This is the fixed rear half of the bumper round a 75 kg indoor robot, which reverses at 0.1 m/s. Datum: the floor under the robot's centre, y pointing backward.
- Above it, from 66 mm up, is a skirt with a rounded-square plan 500 mm wide.
- Fixing points, all facing down at 28 mm height: M4 threads at x ±28, y 220, and in 10 mm posts at x ±208, y 116.
- Two castors swivel within circles of 55.5 mm radius at x ±118, y 157, and reach the floor.
- The two drive wheels reach the floor too, from x 165 to 215 on each side and back to y 82.5.
- Two charging contacts, 18 mm across, point backward at x ±22, height 48, their faces at y 246. They must stay reachable and untouched.
- The moving front half comes back as far as y -1.
- At least 20 mm of floor clearance.
- Must come off for service with a screwdriver from below.
- 200 a year.

At 0.1 m/s a 75 kg robot brings only 0.4 J, so the bumper needs toughness more than stiffness. It takes only what is lower than the skirt, which stands 3 mm further out and meets an upright wall first. I form it from 4 mm ABS sheet as a shallow tray and cut that in half. The forming stretches the sheet by a quarter, which leaves about 3 mm. At 200 a year a forming mould is affordable for a part this wide.

The wall runs from 25 to 64 mm above the floor and leans out 7 mm over that height, about 10 degrees, which frees it from the mould. A 6 mm radius rounds its lower edge.

The floor is routed away except for a lip of about 10 mm that stiffens the wall, a 90 mm wide tongue at the back and a pad at each side. These carry the four M4 screws. Round cut-outs follow the castors' circles.

Two 20 mm holes leave 1 mm round each contact. The ends stop at y 0.3, so the front half still has 1.3 mm when it is fully in.

The part in CadQuery (millimetres):

```python
"""Rear bumper. Its underside is z = 0, which lies 25 above the floor; x and y are the robot's."""

import math
import cadquery as cq

FLOOR_GAP = 25
BUMPER_TOP = 64
BASE_HALF = 250
BUMPER_HALF, BUMPER_FOOT_HALF = 247, 240
SIDE_ANGLE = 20  # each side's arc reaches this far from its middle
BASE_CORNER = 80
WALL, EDGE_R, SEAM = 3, 6, 0.6
BUMPER_LIP_HALF = 230
CLEAR = {3: 3.4, 4: 4.5, 5: 5.5, 6: 6.6, 8: 9}  # ISO 273 medium
CASTOR_SWEEP = 55.5
CASTOR_X, CASTOR_Y = 118, 157  # as far out as they can swivel inside the bumper
TONGUE_X = 28
TONGUE_Y = 220
TONGUE_W = 90
TRIM_X = 208
TRIM_Y = 116
CONTACT_X = 22
CONTACT_Y = 234
CONTACT_Z = 48
CONTACT_D = 18


def corner_radius(half, corner):
    return half - corner * (1 + math.tan(math.radians(SIDE_ANGLE / 2)))


def plan(half, corner=BASE_CORNER, z=0):
    """The rounded square: four flat arcs, and four corner arcs tangent to them."""
    r, a = corner_radius(half, corner), math.radians(SIDE_ANGLE)
    u, v, d = corner + r * math.cos(a), corner + r * math.sin(a), corner + r * math.sqrt(0.5)
    outline = cq.Workplane("XY", origin=(0, 0, z)).moveTo(u, -v)
    for c, s in ((1, 0), (0, 1), (-1, 0), (0, -1)):
        side, start, middle, end = [(c * x - s * y, s * x + c * y) for x, y in ((half, 0), (u, v), (d, d), (v, u))]
        outline = outline.threePointArc(side, start).threePointArc(middle, end)
    return outline.close()


def bumper_body(inset, above=0):
    height = BUMPER_TOP - FLOOR_GAP
    sections = [
        plan(BUMPER_FOOT_HALF + (BUMPER_HALF - BUMPER_FOOT_HALF) * z / height - inset, z=z).val()
        for z in (inset, height + above)
    ]
    body = cq.Workplane(obj=cq.Solid.makeLoft(sections, True))
    return body.faces("<Z").edges().fillet(EDGE_R - inset)


def bumper_opening():
    """The cut-out in the bumper's floor, which leaves a lip and the tongues that it is screwed on by, and lets the castors swivel."""
    base = cq.Workplane("XY", origin=(0, 0, -2 * WALL))
    tongue = base.center(0, TONGUE_Y).rect(TONGUE_W, 44).extrude(4 * WALL)
    side_tongues = base.pushPoints([(-TRIM_X, TRIM_Y - 8), (TRIM_X, TRIM_Y - 8)]).rect(40, 48).extrude(4 * WALL)
    castors = base.pushPoints([(-CASTOR_X, CASTOR_Y), (CASTOR_X, CASTOR_Y)]).circle(CASTOR_SWEEP).extrude(4 * WALL)
    return (
        plan(BUMPER_LIP_HALF, z=-2 * WALL)
        .extrude(4 * WALL)
        .cut(tongue)
        .cut(side_tongues)
        .faces("#Z")
        .edges("|Z")
        .fillet(5)
        .union(castors)
    )


# The covers part at the sides, so that each half comes off by itself
rear = cq.Workplane("XY").box(600, 300, 200, centered=(True, False, True)).translate((0, SEAM / 2, 0))

screw_holes = (
    cq.Workplane("XY", origin=(0, 0, -1))
    .pushPoints([(-TONGUE_X, TONGUE_Y), (TONGUE_X, TONGUE_Y), (-TRIM_X, TRIM_Y), (TRIM_X, TRIM_Y)])
    .circle(CLEAR[4] / 2)
    .extrude(WALL + 2)
)
contact_holes = (
    cq.Workplane("XZ", origin=(0, CONTACT_Y, 0))
    .pushPoints([(-CONTACT_X, CONTACT_Z - FLOOR_GAP), (CONTACT_X, CONTACT_Z - FLOOR_GAP)])
    .circle((CONTACT_D + 2) / 2)
    .extrude(CONTACT_Y - BASE_HALF)
)

result = (
    bumper_body(0)
    .cut(bumper_body(WALL, 1))
    .cut(bumper_opening())
    .intersect(rear)
    .cut(screw_holes)
    .cut(contact_holes)
)
```
